In a hand-held pipette, this piece holds the inner carrier up against the floor of the push button's well. It is also the upper end stop of the volume screw. Heights count from the floor's upper face.

- The floor is 2 mm thick with a Ø14.3 mm hole. The well above is Ø17.4 mm, and the push button comes down to +8 mm.
- The carrier lies under the floor, with an inside thread M14 × 1 left-hand from −2 to −7.7 mm.
- The volume screw's flat end, a ring Ø8.2 to Ø11.2 mm, must stop at −8 mm. It turns anticlockwise, seen from above, as it climbs.
- Parts up to Ø8 mm are later passed down through the middle.
- It is tightened from above, down the well.
- A thumb force of 40 N pulls the carrier down.
- 10,000 a year.

The bush is a flanged, threaded sleeve. Its 1.5 mm flange, Ø17 mm, rests on the well's floor and bears 40 N at about 0.6 MPa, so plastic is enough. I mould it in acetal with the thread formed in the tool; a 1 mm pitch is coarse enough for that.

The lower end reaches 8 mm below the floor's upper face and gives the screw a flat ring to stop on. Because the thread is left-hand, an anticlockwise push from the screw tightens it.

The passage has to clear Ø8 mm anyway, so it becomes the tool socket: a hexagon 8.1 mm across flats, for an 8 mm key, widening upward by 0.6° of draft. At its corners about 1.6 mm remain to the thread's root. A plain nose, Ø12.5 mm, finds the hole before the thread bites. A flat 0.5 mm deep on the flange takes the gate and keeps its scar off the well's wall.

CAD program (build123d, mm):

```python
"""Retaining bush. Its lower end is at z = 0, so the upper face of the well's floor is at z = 8.
WELL_FLOOR and CEILING, the floor's upper and lower face, count from the open lower end of the pipette's body."""

from build123d import *

DRAFT = 0.6
WELL_FLOOR = 90
CEILING = 88
BUSH_THREAD = 14
BUSH_L = 6
BUSH_NOSE = 1.5
BUSH_D = 17
BUSH_FLANGE = 1.5
BUSH_KEY = 8
BUSH_END = CEILING - BUSH_L
GATE_FLAT = 0.5


def turned(*points, rounds=()):
    """A solid of revolution about z from (radius, height) corners; rounds are (corner's number, radius)."""
    with BuildPart() as solid:
        with BuildSketch(Plane.XZ) as section:
            with BuildLine():
                Polyline(*points, close=True)
            make_face()
            for corner, radius in rounds:
                fillet(section.vertices().sort_by_distance((*points[corner], 0))[0], radius)
        revolve(axis=Axis.Z)
    return solid.part


# Draws the carrier up to the well's floor, by a hex key before other parts pass through it. It stops the volume screw
# at the top; its thread is left-hand, so that the screw tightens it there
r, neck = BUSH_THREAD / 2, WELL_FLOOR - BUSH_END
with BuildPart() as bush:
    add(turned((0, 0), (r - 0.75, 0), (r - 0.7, BUSH_NOSE), (r, BUSH_NOSE + 0.7), (r, neck), (BUSH_D / 2, neck), (BUSH_D / 2, neck + BUSH_FLANGE), (0, neck + BUSH_FLANGE)))
    split(bisect_by=Plane.XZ.offset(GATE_FLAT - BUSH_D / 2))
    with BuildSketch():
        RegularPolygon(BUSH_KEY / 2 + 0.05, 6, major_radius=False)
    extrude(amount=neck + BUSH_FLANGE, taper=-DRAFT, mode=Mode.SUBTRACT)

result = bush.part
```
